- One of two pegs that locate the front of an aircraft's removable wing on its body.
- Datum: the plane where the wing's front wall meets the body's frame.
- Behind the plane: the wing's wall, plywood 6 mm thick, with a 6.1 mm hole. The peg stays in it for good and must not stand out at the back.
- Ahead of the plane: the body's plywood frame, 3 mm thick, with a 6.1 mm hole. The peg enters it at every rigging.
- The wing goes on with its rear raised by 8°, then swings down about a line 23 mm above the pegs.
- Load across the peg: 20 N at 3 g.
- Rigged many times a week by hirers, in dust.
- 400 a year.

The load is small: 20 N on a 6 mm peg is under 1 MPa in shear. Wear and easy entry decide the shape. Aluminium 6061-T6 keeps its form through repeated rigging, and a round peg is turned from bar.

The shank is 6 mm across and 6 mm long, flush with the back of the wing's wall, and glued there. Ahead of the plane the peg stays parallel for 2 mm. That part locates the wing, with 0.1 mm of play. Its bearing on the plywood is 20 / (6 x 2) = 1.7 MPa.

From there it tapers to 3.6 mm at the tip, 6.5 mm out. With the wing raised by 8° the tip stands 6.5 x sin 8° = 0.9 mm off centre, less 0.2 mm by the swing. The slim tip has 1.25 mm of room in the hole, so it enters; a parallel peg with 0.05 mm a side would jam. A small chamfer at the back helps it into the wall.

The model, in CadQuery:

```python
"""Wing dowel."""

import cadquery as cq

PLY = 3  # birch plywood of frames, decks and ribs
DOWEL_D = 6
DOWEL_NOSE = 6.5


def dowel_profile():
    """z forward from the datum, the front face of the wing's wall. The long taper lets the wing tilt on and off."""
    r = DOWEL_D / 2
    return [(0, -2 * PLY), (r - 0.3, -2 * PLY), (r, 0.3 - 2 * PLY), (r, 2), (r - 1.2, DOWEL_NOSE), (0, DOWEL_NOSE)]


result = cq.Workplane("XZ").polyline(dowel_profile()).close().revolve(360, (0, 0, 0), (0, 1, 0))
```
